- The part is the last length of a drive shaft in a robot's wrist. It must plug in endwise when the wrist is fitted.
- Datum: wrist centre; distances run back along the shaft.
- Mitre gear: bore 17, back face at 45, with a 5 × 5 × 20 key centred at 32. A 1 mm shim lies behind it.
- Ball bearing 17 × 35 × 10, from 46 to 56.
- Needle bearing for a Ø17 journal, without an inner ring, from 99 to 115.
- It runs inside a hollow shaft of bore 19, from 116 to 250, and goes in from the gear's end.
- Coupling: internal involute spline, module 0.8, 18 teeth, pressure angle 20°, from 256 to 276. The driving shaft ends at 276.
- Torque 20 N m peak, 7 continuous, at 2,030 rpm, in grease.
- 60 a year.

Everything must slide in from the gear's end, so nothing on this shaft may be larger than its Ø17 bearings. I turn it from 42CrMo4, 256 mm long, with a Ø17 shank.

The spline is hobbed on a Ø16 end, which passes through both bearings. It is 16 mm long, stops 2 mm short of the driving shaft and has 0.08 mm of play, so it finds its coupling easily. Behind it an 11 mm neck of Ø12.2, just under the tooth roots, lets the hob run out. This is the weakest section: 16 × 20.3 N m / (π × 12.2³) gives 57 MPa.

The needles run directly on the steel, so it is hardened there and ground. The ball bearing's seat is ground 0.04 mm under size for retaining compound, because a press fit would have to be forced along the shank. The keyway is 3 mm deep.

The model, in CadQuery:

```python
"""Inner stub. z runs along the shaft toward the gear, and the wrist centre is at z = 1350: a distance in the brief is 1350 - z."""

import math
import cadquery as cq

FOREARM_LENGTH = 1350
BREAK = 0.5
BOND_GAP = 0.04
KEY_W = 5
KEY_L = 20
KEY_IN_SHAFT = 3


def polar(radius, angle):
    return radius * math.cos(math.radians(angle)), radius * math.sin(math.radians(angle))


BEARINGS = {"6003": (17, 35, 10)}
MITRE_BACK = 46
SPLINE_MODULE, SPLINE_TEETH, SPLINE_PLAY = 0.8, 18, 0.08  # involute, 20 degrees
STUB_NECK = 11
STUB_END, STUB_KEY = FOREARM_LENGTH - 18, FOREARM_LENGTH - 32


def half_tooth(module, teeth, radius, backlash):
    """Half the angle that a 20 degree involute tooth takes at a radius."""
    pitch, pressure = module * teeth / 2, math.radians(20)
    roll = math.acos(min(pitch * math.cos(pressure) / radius, 1))
    return math.degrees((math.pi * module / 2 - backlash) / (2 * pitch) + math.tan(pressure) - pressure - math.tan(roll) + roll)


def tooth_gap(teeth, low, high, module, backlash):
    """What a hob takes out of a blank between two teeth, centred on +x."""
    pitch = module * teeth / 2
    root, foot, tip = pitch - 1.25 * module, max(pitch * math.cos(math.radians(20)), pitch - module), pitch + module + 0.2
    flank = [(r, 180 / teeth - half_tooth(module, teeth, r, backlash)) for r in (foot, pitch, tip)]
    floor = (root, min(flank[0][1], math.degrees(0.35 * module / root)))
    right = [polar(r, -a) for r, a in flank]
    left = [polar(r, a) for r, a in flank]
    return (
        cq.Workplane("XY", origin=(0, 0, low))
        .moveTo(*polar(root, -floor[1]))
        .lineTo(*right[0])
        .threePointArc(right[1], right[2])
        .lineTo(*left[2])
        .threePointArc(left[1], left[0])
        .lineTo(*polar(*floor))
        .close()
        .extrude(high - low)
    )


d = 17
start, end = 1076, 1094
shoulder = end + 9
neck = shoulder - STUB_NECK
tip_r = SPLINE_MODULE * (SPLINE_TEETH + 2) / 2
neck_r = SPLINE_MODULE * (SPLINE_TEETH - 2.75) / 2

# Where the stub is ground under its size for the retaining compound
seat_r = (d - BOND_GAP) / 2
seat_end = FOREARM_LENGTH - MITRE_BACK
seat_start = seat_end - BEARINGS["6003"][2]

# The spline's blank, the neck that lets the hob run out, and the shank
part = (
    cq.Workplane("XZ")
    .polyline([
        (0, start),
        (tip_r - BREAK, start),
        (tip_r, start + BREAK),
        (tip_r, neck),
        (neck_r, neck),
        (neck_r, shoulder),
        (d / 2 - BREAK, shoulder),
        (d / 2, shoulder + BREAK),
        (d / 2, seat_start),
        (seat_r, seat_start),
        (seat_r, seat_end),
        (d / 2, seat_end),
        (d / 2, STUB_END - BREAK),
        (d / 2 - BREAK, STUB_END),
        (0, STUB_END),
    ])
    .close()
    .revolve(360, (0, 0, 0), (0, 1, 0))
)

# Spline; a tooth stands on +x
gap = tooth_gap(SPLINE_TEETH, start, neck, SPLINE_MODULE, SPLINE_PLAY)
for k in range(SPLINE_TEETH):
    part = part.cut(gap.rotate((0, 0, 0), (0, 0, 1), 360 * (k + 0.5) / SPLINE_TEETH))

# Keyway
key = (
    cq.Workplane("YZ", origin=(d / 2 - KEY_IN_SHAFT, 0, STUB_KEY))
    .slot2D(KEY_L, KEY_W, 90)
    .extrude(KEY_W)
)
result = part.cut(key)
```
